Between the end of a drone's starboard wing and its upright winglet we need a smooth corner piece. Datum: leading edge of the wing's end section; x outboard, y aft, z up from the section's chord line.

- Wing end: chord 226, about 15 above and 8 below the chord line. Behind it is a 3 mm plywood rib that can be drilled between y 25 and 145. This joint is permanent.
- Winglet root: y 22 to 232, 18 thick, centred on x 33, facing down at z 28. It must come off for repair, with screws from its outer side at y 76 and 116, z 35. It can be hollowed up to 15 mm deep.

At 25 m/s the winglet sees about 9 N sideways, 65 mm above its root.

It flies in dry weather and strong sun, painted. Thirty a year.

The shape changes section while it turns through 90 degrees, so a printed PA12 part suits 30 a year. I loft it round a quarter of an ellipse, 33 mm out and 28 up, from one given section to the other.

It is hollow, with walls of 1.1 mm; the thin trailing part stays solid. A slot of 70 x 10 mm in the inner face lets the powder out, and is hidden once the tip is on the wing.

Two 7.8 mm pegs at y 33 and 138 enter 8 mm holes in the rib. They set the angle while the glue cures.

For the winglet a tab stands up, 6 thick, 70 long and 14 high. Its bending load is 9 N x 65 mm = 0.59 N m, or about 1.4 MPa. Two 1.8 mm pilot holes across it take self-tapping screws.

CAD program (FreeCAD, mm):

```python
"""Starboard tip. Outboard is -x here, and the leading edge of the wing's end section lies at y 152, so each y is 152 more than in the brief."""

import math

import FreeCAD as App
import Part
from FreeCAD import Vector

SPAN = 2000
ROOT_NOSE = -292
TAIL_Y = 218
TIP_X, TIP_NOSE, TIP_TAIL = 958, 152, 378
ROOT_ABOVE, ROOT_BELOW = 33, 19
UP, DOWN = 1, -1
FOIL = {UP: (0.55, 0.32), DOWN: (0.5, 0.3)}  # bluntness of the nose, and place of the crest along the chord
TIP_RISE = 28
WINGLET_THICK = 18
WINGLET_NOSE = 174
WINGLET_TAIL = 384
TIP_WALL, TIP_PEGS, PEG_D = 1.1, (185, 290), 8
WINGLET_TAB, WINGLET_TAB_Y, WINGLET_SCREW_PITCH = (6, 70, 14), 248, 40
TAPPING_PILOT = 1.8


def mix(a, b, f):
    return a + (b - a) * f


def bulge(s, blunt, crest):
    """One side of a wing section at chord fraction s: 0 at both edges and 1 at the crest."""
    return (s / crest) ** blunt * ((1 - s) / (1 - crest)) ** (blunt * (1 - crest) / crest)


CHORD_STEPS = [(1 - math.cos(math.pi * k / 30)) / 2 for k in range(31)]


def spline(points):
    curve = Part.BSplineCurve()
    curve.interpolate(Points=points, Parameters=[float(k) for k in range(len(points))])
    return curve.toShape()


TIP_BEND = SPAN / 2 - WINGLET_THICK / 2 - TIP_X
WINGLET_SCREWS = [Vector(6.6, WINGLET_TAB_Y + k * WINGLET_SCREW_PITCH / 2, WINGLET_TAB[2] / 2) for k in (-1, 1)]


def foil(put, nose, tail, above, below, wall=0.0):
    """A closed wing section, or the room inside it; put(y, height) gives its points in space."""
    first, last = (0.03, 0.84) if wall else (0, 1)
    sides = []
    for side, high in ((UP, above), (DOWN, below)):
        steps = [mix(first, last, s) for s in CHORD_STEPS[::2]]
        sides.append([put(mix(nose, tail, s), side * (high * bulge(s, *FOIL[side]) + 0.5 * s + 0.35 * s ** 2 - wall)) for s in steps])
    a, b = sides
    edges = [spline(a), Part.makeLine(a[-1], b[-1]), spline(b)]
    if wall:
        edges.append(Part.makeLine(b[0], a[0]))
    return Part.Wire(edges)


def tip_section(degrees, wall=0.0):
    """The tip turns up through a quarter of an ellipse, from the wing's section to the winglet's."""
    f, turn, size = degrees / 90, math.radians(degrees), (TIP_TAIL - TIP_NOSE) / (TAIL_Y - ROOT_NOSE)
    return foil(lambda y, h: Vector((TIP_BEND - h) * math.sin(turn), y, TIP_RISE - (TIP_RISE - h) * math.cos(turn)),
                mix(TIP_NOSE, WINGLET_NOSE, f), mix(TIP_TAIL, WINGLET_TAIL, f), *(mix(h * size, WINGLET_THICK / 2 - 0.2, f) for h in (ROOT_ABOVE, ROOT_BELOW)), wall)


def make_slot(x, y, z, length, width, depth):
    """A slot along y, centred on y and z, that runs from x towards +x."""
    r = width / 2
    y0, y1 = y - length / 2 + r, y + length / 2 - r
    edges = [
        Part.LineSegment(Vector(x, y0, z - r), Vector(x, y1, z - r)).toShape(),
        Part.Arc(Vector(x, y1, z - r), Vector(x, y1 + r, z), Vector(x, y1, z + r)).toShape(),
        Part.LineSegment(Vector(x, y1, z + r), Vector(x, y0, z + r)).toShape(),
        Part.Arc(Vector(x, y0, z + r), Vector(x, y0 - r, z), Vector(x, y0, z - r)).toShape(),
    ]
    return Part.Face(Part.Wire(edges)).extrude(Vector(depth, 0, 0))


def make_port_tip():
    # solid, not ruled, not closed, degree up to 8
    tip = Part.makeLoft([tip_section(a) for a in range(0, 91, 15)], True, False, False, 8)
    tip = tip.cut(Part.makeLoft([tip_section(a, TIP_WALL) for a in range(5, 86, 16)], True, False, False, 8))
    tip = tip.cut(make_slot(-1, sum(TIP_PEGS) / 2, 3, 70, 10, 6))  # lets the powder out
    for y in TIP_PEGS:
        tip = tip.fuse(Part.makeCylinder(PEG_D / 2 - 0.1, 6, Vector(0, y, 2), Vector(-1, 0, 0)))
    tab_x, tab_y, tab_z = WINGLET_TAB
    tip = tip.fuse(Part.makeBox(tab_x, tab_y, tab_z, Vector(TIP_BEND - tab_x / 2, WINGLET_TAB_Y - tab_y / 2, TIP_RISE)))
    for p in WINGLET_SCREWS:
        tip = tip.cut(Part.makeCylinder(TAPPING_PILOT / 2, 12, Vector(TIP_BEND, 0, TIP_RISE) + p, Vector(-1, 0, 0)))
    return tip


port = make_port_tip()

result = port.mirror(Vector(0, 0, 0), Vector(1, 0, 0))
Part.show(result)
```
